An RJ45 jack has eight spring contacts at 1.02 mm pitch, and this one fills the four odd positions, so 8,000,000 are needed a year. Take the centre of its 0.8 mm hole in the board's underside as datum; the board is 0.8 mm thick, with 0.41 mm of room above. Ahead of the hole, a plastic groove 0.5 mm wide and 0.7 deep runs forward for 1.9 mm, and the housing's front wall stands 6.1 mm ahead. The free end must rest in a slot 0.55 mm wide that starts 3.2 mm behind the hole, is 1.5 mm long and has its floor 6.04 mm below the board. A plug's blade touches from below, about 0.4 mm behind the hole, and lifts the contact some 0.45 mm. It should press with 1 N or more, up to 1.6 N on the highest plug, for 750 matings, and carry 1.5 A with 1,000 V DC to its neighbours.

The room is short, so the spring is folded: tail, upper leg, loop, then a 9.8 mm leg formed to slope back at 25°. Once fitted, its tip lies about 0.8 mm inside the slot. It is stamped from 0.38 mm spring-temper phosphor bronze and plated with gold over nickel for wear. The inner bend radius is 0.76 mm, twice the thickness.

The steep leg gives the contact its preload. Formed at 21°, its tip would only touch the slot's floor, and at about 1.5 N/mm a lift of 0.45 mm would give 0.7 N, 0.3 N short of the need. So the leg is formed 4° steeper, and the slot's floor holds it bent up to 21°. At the plug's blade, some 6 mm from the loop, that adds 0.42 mm of bend, and the force becomes 1.5 x (0.45 + 0.42) = 1.3 N. Unbent, the tip lies 0.6 mm lower than that floor, so it has to be lifted into its slot when the contact is fitted.

Most of the strip is 0.45 mm wide to pass the slot. The moment peaks in the loop, so that is 0.65 mm wide: 1.6 N at about 6 mm gives 1.6 x 6 / (0.65 x 0.38² / 6) = 610 MPa, where 0.45 mm would give 890 MPa and a permanent set. Like loops at the next positions are still 0.37 mm away.

Spurs 0.6 mm across bite into the 0.5 mm groove and hold the contact until it is soldered. The tail has a chamfered end to find its hole and stands 0.3 mm past the board.

CAD program (OpenSCAD, mm):

```openscad
// Short contact.

$fn = 96;

PITCH = 1.02;
STRIP_T = 0.38;
STRIP_W = 0.45;
SLOPE = 25;  // as formed; the slot's floor holds the leg bent up to 21, which preloads it
TAIL_L = 1.1;
TAIL_POINT = 0.12;
GROOVE_DEPTH = 0.7;
LEG_L = 9.8;
LOOP_Y = 2.9;
SHORT_Y = 7.6;
// the loop is wider, where the moment is greatest
LOOP_W = 0.65;
WIDE_L = 1;
LOOP_TAPER = 1;
BRIDGE_Y = 5.7;
// spurs that bite into the holder's groove
SPUR_Y = 6.2;
SPUR_W = 0.6;
SPUR_L = 0.6;
SPUR_LAND = 0.2;
BEND_R = 2 * STRIP_T;
MID_R = BEND_R + STRIP_T / 2;
LOOP_DROP = GROOVE_DEPTH + BEND_R;
UPPER_FLANK = [
    [LOOP_W / 2, LOOP_Y],
    [STRIP_W / 2, BRIDGE_Y],
    [STRIP_W / 2, SPUR_Y - SPUR_L / 2],
    [SPUR_W / 2, SPUR_Y - SPUR_LAND / 2],
    [SPUR_W / 2, SPUR_Y + SPUR_LAND / 2],
    [STRIP_W / 2, SPUR_Y + SPUR_L / 2]
];
tail_y = SHORT_Y;

loop_run = MID_R * sin(SLOPE);
tail_bend = [-MID_R, BEND_R + STRIP_T - GROOVE_DEPTH];
loop_centre = [LOOP_Y - tail_y, -LOOP_DROP];
loop_end = 270 - SLOPE;

function polar(r, a) = r * [cos(a), sin(a)];

function arc(centre, r, from, to) =
    let (steps = ceil($fn * abs(to - from) / 360))
    [for (i = [0 : steps]) centre + polar(r, from + (to - from) * i / steps)];

// One face of the strip, from tail to leg, at a distance from its middle
function face(side) = concat(
    [[side, TAIL_L]],
    arc(tail_bend, MID_R + side, 0, -90),
    arc(loop_centre, MID_R - side, 90, loop_end),
    [loop_centre + polar(MID_R - side, loop_end) + polar(LEG_L, -SLOPE)]
);

module spring() {
    front = face(STRIP_T / 2);
    back = face(-STRIP_T / 2);
    rotate([90, 0, 90])
        linear_extrude(LOOP_W, center = true)
            polygon(concat(front, [for (i = [len(back) - 1 : -1 : 0]) back[i]]));
}

// Away from the loop and the spurs it is as narrow as the plug's slots need
upper_flank = [for (p = UPPER_FLANK) [p[0], p[1] - tail_y]];
loop_end_y = LOOP_Y - tail_y - loop_run;
lower_flank = [
    [LOOP_W / 2, loop_end_y + WIDE_L * cos(SLOPE)],
    [STRIP_W / 2, loop_end_y + (WIDE_L + LOOP_TAPER) * cos(SLOPE)]
];

module side(flank) {
    linear_extrude(LEG_L)
        polygon(concat(flank, [[STRIP_W / 2, LEG_L], [PITCH, LEG_L], [PITCH, flank[0][1]]]));
}

difference() {
    spring();
    for (m = [0, 1]) mirror([m, 0, 0]) {
        translate([0, 0, -LOOP_DROP]) side(upper_flank);
        translate([0, 0, -LOOP_DROP - LEG_L]) side(lower_flank);
        // chamfer of the tail's point
        translate([STRIP_W / 2, 0, TAIL_L])
            rotate([0, 45, 0])
                cube([TAIL_POINT * sqrt(2), 2 * STRIP_T, TAIL_POINT * sqrt(2)], center = true);
    }
}
```
